The bed carries a balancing machine: two pedestals, on soles 190 to 240 mm from the centre line, and a drive unit slide along its top, about 350 kg (estimated) with a 100 kg rotor, and are clamped by M12 bolts in two T-slots 14 to DIN 650, 410 mm apart. Measured from the middle of the top, which lies 410 mm above the floor, feet 110 mm high with M16 studs stand at ±585 mm along and ±250 mm across, and a fixed 08B chain with plates 11.8 mm high runs along the centre line, its axis 14.5 mm down, between anchors at ±653 mm, each on two M8 screws 38 mm apart, with M8 tensioning nuts outside that need a socket. An M6 screw holds the earth lead on the rear wall, 600 mm left of the middle and 190 mm down. Each pedestal adds a rotating force of up to 500 N, 598 mm above the top; 120 beds a year go by crane into dry, dusty shops.

Rails that must stay straight wherever the pedestals stand call for a deep, ribbed box. At 120 a year a pattern pays, so the bed is sand-cast in iron, rails down so that slag rises away from them, stress-relieved and milled.

- Feet and top leave 300 mm of height. Walls are 16 mm; four cross ribs of 13 mm leave at most 258 mm between supports.
- The top 48 mm widen from 466 to 490 mm. That leaves nearly 28 mm of iron outside each T-slot's head room, instead of 16.
- The channel is 22 mm deep, which leaves 1.6 mm under the chain. Its floor is then only 7.5 mm below the nuts' axis, so a notch 9 mm deeper at each end lets a socket on.
- A flange 530 mm wide puts the feet's threads outside the walls.
- Four 50 mm holes serve for lifting. Their bosses run up to the deck, whose load they take. Rails down, the deck lies under them in the mould and can't feed them as the iron freezes, so the feeders go on the flange, which is then uppermost and all but meets the bosses.

The part in CadQuery (millimetres):

```python
"""Bed. The origin is the middle of the sole, 300 below the middle of the top; x runs along the bed to the right, y to the rear and z up."""

import math
import cadquery as cq

BOTH = (-1, 1)
DRAFT = 1
CAST_EDGE = 1.5
WAY_EDGE = 0.5
PLATE_EDGE = 0.5
BED_L, BED_W, BED_H = 1340, 490, 300
BED_WAIST, BAND_H, FLANGE_W, FLANGE_H, FLANGE_ROOT = 466, 48, 530, 33, 50
CHANNEL_W, CHANNEL_FLAT, CHANNEL_MOUTH, CHANNEL_DEPTH = 330, 318, 338, 22
BED_WALL, BED_DECK, RIB, RIB_X, RIB_START, RIB_WINDOW, RIB_WINDOW_Z = 16, 22, 13, (-390, -130, 130, 390), 15, (220, 90), 135
SLOT_Y, SLOT_THROAT, SLOT_ROOM, SLOT_LIP, SLOT_DEPTH = 205, 14, 24, 18.5, 28  # T-slot 14, DIN 650
SLING_X, SLING_Z, SLING_D = 485, 103, 50
SLING_BOSS_D, SLING_BOSS_H, EARTH_X, EARTH_Z, EARTH_BOSS_D, EARTH_BOSS_H = 90, 10, -600, 110, 30, 6
FOOT_X, FOOT_Y, FLANGE_SINK = 585, 250, 17
FLANGE_HOLES = [(i * FOOT_X, j * FOOT_Y) for i in (-1, 0, 1) for j in BOTH]
EARTH_Y = BED_WAIST / 2 + EARTH_BOSS_H
ANCHOR_X = 653
ANCHOR_T = 16
ANCHOR_SCREW_Y = 19
ANCHOR_BACK = ANCHOR_X + ANCHOR_T / 2
SPANNER_W, SPANNER_DEPTH = 44, 9  # notch under each chain nut and its lock nut, open to the bed's end, so that a socket goes on
PITCH = {3: 0.5, 4: 0.7, 5: 0.8, 6: 1, 8: 1.25, 10: 1.5, 12: 1.75, 14: 2, 16: 2}
TAP_DRILL = {3: 2.5, 4: 3.3, 5: 4.2, 6: 5, 8: 6.8, 10: 8.5, 12: 10.2, 14: 12, 16: 14}
ANCHOR_THREAD = 15
EARTH_THREAD = 13


def mid(ends):
    return (ends[0] + ends[1]) / 2


def outline(points):
    """A sketch through the points; a third number is that corner's radius."""
    corners = [p[:2] for p in points]
    sketch = cq.Sketch().polygon([*corners, corners[0]])
    for p in points:
        if len(p) > 2:
            sketch = sketch.reset().vertices(cq.NearestToPointSelector((p[0], p[1], 0))).fillet(p[2])
    return sketch.reset()


def prism(points, plane, start, depth):
    return cq.Workplane(plane).workplane(offset=start).placeSketch(outline(points)).extrude(depth)


def flare(points, plane, origin):
    """A cutter for a chamfer: the outline, widening at 45 degrees with sharp corners."""
    wire = outline(points).wires().val()
    wide = wire.offset2D(CAST_EDGE, "intersection")[0].moved(cq.Location((0, 0, CAST_EDGE)))
    return cq.Workplane(obj=cq.Solid.makeLoft([wire, wide], True).moved(cq.Plane.named(plane, origin).location))


def mirrored(half):
    """A whole outline from its right half."""
    return [*half, *[(-p[0], *p[1:]) for p in reversed(half)]]


def rounded(x, y, radius):
    return [(x[0], y[0], radius), (x[1], y[0], radius), (x[1], y[1], radius), (x[0], y[1], radius)]


def about(size, centre=0):
    return centre - size / 2, centre + size / 2


def lean(height):
    """How far a cast wall leans over its height."""
    return height * math.tan(math.radians(DRAFT))


def tapped(m, places, depth):
    """Blind threads, drilled three pitches deeper."""
    drilled = places.circle(TAP_DRILL[m] / 2).extrude(depth + 3 * PITCH[m])
    return drilled.union(places.circle(m / 2).extrude(depth))


def bed_body():
    """Flange, waist and band."""
    band, half = BED_H - BAND_H, BED_L / 2 + lean(BED_H)
    body = prism(mirrored([(FLANGE_W / 2, 0), (FLANGE_W / 2, FLANGE_H, 4), (BED_WAIST / 2, FLANGE_ROOT, 8), (BED_WAIST / 2, band, 6), (BED_W / 2, band, 4),
                           (BED_W / 2 - lean(BAND_H), BED_H)]), "YZ", -half, 2 * half)
    body = body.intersect(prism(mirrored([(half, 0), (BED_L / 2, BED_H)]), "XZ", -FLANGE_W, 2 * FLANGE_W))  # draft on the ends; the band's sides lean in the section above
    return body.edges().filter(lambda e: abs(e.Center().x) > BED_L / 4 and 0.1 < e.Center().z < BED_H - 0.1).fillet(3)


def bed_rooms():
    """The bays between the ribs, open below and joined by windows"""
    ceiling, side = BED_H - CHANNEL_DEPTH - BED_DECK, BED_WAIST / 2 - BED_WALL
    ends = [-BED_L / 2 + BED_WALL, *[x + j * RIB / 2 for x in RIB_X for j in BOTH], BED_L / 2 - BED_WALL]
    rooms = cq.Workplane("XY")
    for bay in zip(ends[::2], ends[1::2]):
        rooms = rooms.union(prism(rounded(bay, (-side, side), 16), "XY", 0, ceiling))
    for i in BOTH:  # the boss round each lifting hole runs up to the deck
        for j in BOTH:
            wall = cq.Plane(origin=(i * SLING_X, j * side, mid((SLING_Z, BED_H))), xDir=(1, 0, 0), normal=(0, -j, 0))
            boss_d = SLING_BOSS_D + 2 * SLING_BOSS_H
            rooms = rooms.cut(cq.Workplane(wall).slot2D(BED_H - SLING_Z + boss_d, boss_d, 90).extrude(SLING_BOSS_H, taper=45))
    rooms = rooms.edges(">Z").fillet(10)
    rooms = rooms.union(prism(rounded((ends[0], ends[-1]), (-side, side), 16), "XY", 0, RIB_START))
    rim = outline(rounded(about(2 * (ends[-1] + CAST_EDGE)), about(2 * (side + CAST_EDGE)), 16 + CAST_EDGE))
    rooms = rooms.union(cq.Workplane("XY").placeSketch(rim).extrude(CAST_EDGE, taper=45))
    return rooms.union(prism(rounded(about(RIB_WINDOW[0]), about(RIB_WINDOW[1], RIB_WINDOW_Z), 40), "YZ", ends[1], ends[-2] - ends[1]))


def earth_boss():
    """On the bed's rear wall"""
    return cq.Solid.makeCone(EARTH_BOSS_D / 2 + EARTH_BOSS_H, EARTH_BOSS_D / 2, EARTH_BOSS_H,
                             cq.Vector(EARTH_X, BED_WAIST / 2, EARTH_Z), cq.Vector(0, 1, 0))


def spanner_notches():
    """Their outlines run out past the ends of the bed."""
    return [rounded(sorted((i * ANCHOR_BACK, i * (ANCHOR_BACK + SPANNER_W))), about(SPANNER_W), 6.5) for i in BOTH]


def bed_chamfers():
    """Round the sole and the top, and at the channel's ends: the section that each takes off, its plane and its length."""
    def corner(u, v, out_u, out_v):
        return [(u + out_u * a * CAST_EDGE, v + out_v * b * CAST_EDGE) for a, b in ((-3, 2), (2, 2), (2, -3))]

    sides = [(FLANGE_W / 2, 0, -1), (BED_W / 2 - lean(BAND_H), BED_H, 1)]
    ends = [(FLANGE_W, 0, -1), (BED_W, BED_H, 1), (CHANNEL_FLAT, BED_H - CHANNEL_DEPTH, 1)]
    return [*[(corner(j * y, z, j, up), "YZ", BED_L + 2 * lean(BED_H)) for y, z, up in sides for j in BOTH],
            *[(corner(z, i * (BED_L / 2 + lean(BED_H - z)), up, i), "ZX", width) for width, z, up in ends for i in BOTH]]


def channel_section():
    mouth = CHANNEL_MOUTH / 2
    return mirrored([(CHANNEL_W / 2, BED_H - CHANNEL_DEPTH, 6), (mouth, BED_H - WAY_EDGE), (mouth + 2 * WAY_EDGE, BED_H + WAY_EDGE)])


def t_slot_section(side):
    room, throat = SLOT_ROOM / 2, SLOT_THROAT / 2
    half = [(room, SLOT_DEPTH), (room, SLOT_LIP), (throat, SLOT_LIP), (throat, WAY_EDGE), (throat + 2 * WAY_EDGE, -WAY_EDGE)]
    return [(side * SLOT_Y + y, BED_H - depth) for y, depth in mirrored(half)]


deck, length = BED_H - CHANNEL_DEPTH, BED_L + 2 * lean(BED_H)
grooves = [channel_section(), *map(t_slot_section, BOTH)]

bed = bed_body().union(cq.Workplane(obj=earth_boss())).cut(bed_rooms())
bed = bed.cut(cq.Workplane("XZ").workplane(offset=-BED_W / 2).pushPoints([(i * SLING_X, SLING_Z) for i in BOTH]).circle(SLING_D / 2).extrude(BED_W))
for section in grooves:
    bed = bed.cut(prism(section, "YZ", -length / 2, length))
for section, plane, reach in bed_chamfers():
    bed = bed.cut(prism(section, plane, -reach / 2, reach))
for notch in spanner_notches():
    bed = bed.cut(prism(notch, "XY", deck - SPANNER_DEPTH, SPANNER_DEPTH))
    bed = bed.cut(flare(notch, "XY", (0, 0, deck - PLATE_EDGE)))
for mouth in (*grooves, mirrored([(SPANNER_W / 2, deck - SPANNER_DEPTH), (SPANNER_W / 2, deck)])):  # chamfers where the cuts run out at the ends
    chamfer = flare(mouth, "YZ", (BED_L / 2 - PLATE_EDGE, 0, 0))
    bed = bed.cut(chamfer).cut(chamfer.rotate((0, 0, 0), (0, 0, 1), 180))
bed = bed.cut(cq.Workplane("XY").pushPoints(FLANGE_HOLES).circle(16 / 2).extrude(FLANGE_ROOT))  # M16 for the feet and for jacking
for x, y in FLANGE_HOLES:
    bed = bed.cut(cq.Workplane(obj=cq.Solid.makeCone(FLANGE_SINK / 2, 1, FLANGE_SINK / 2 - 1, cq.Vector(x, y, 0), cq.Vector(0, 0, 1))))
anchor_screws = cq.Workplane(cq.Plane(origin=(0, 0, deck), xDir=(1, 0, 0), normal=(0, 0, -1))).rarray(2 * ANCHOR_X, 2 * ANCHOR_SCREW_Y, 2, 2)
bed = bed.cut(tapped(8, anchor_screws, ANCHOR_THREAD))
bed = bed.cut(tapped(6, cq.Workplane("XZ", origin=(EARTH_X, EARTH_Y, EARTH_Z)), EARTH_THREAD))

result = bed
```
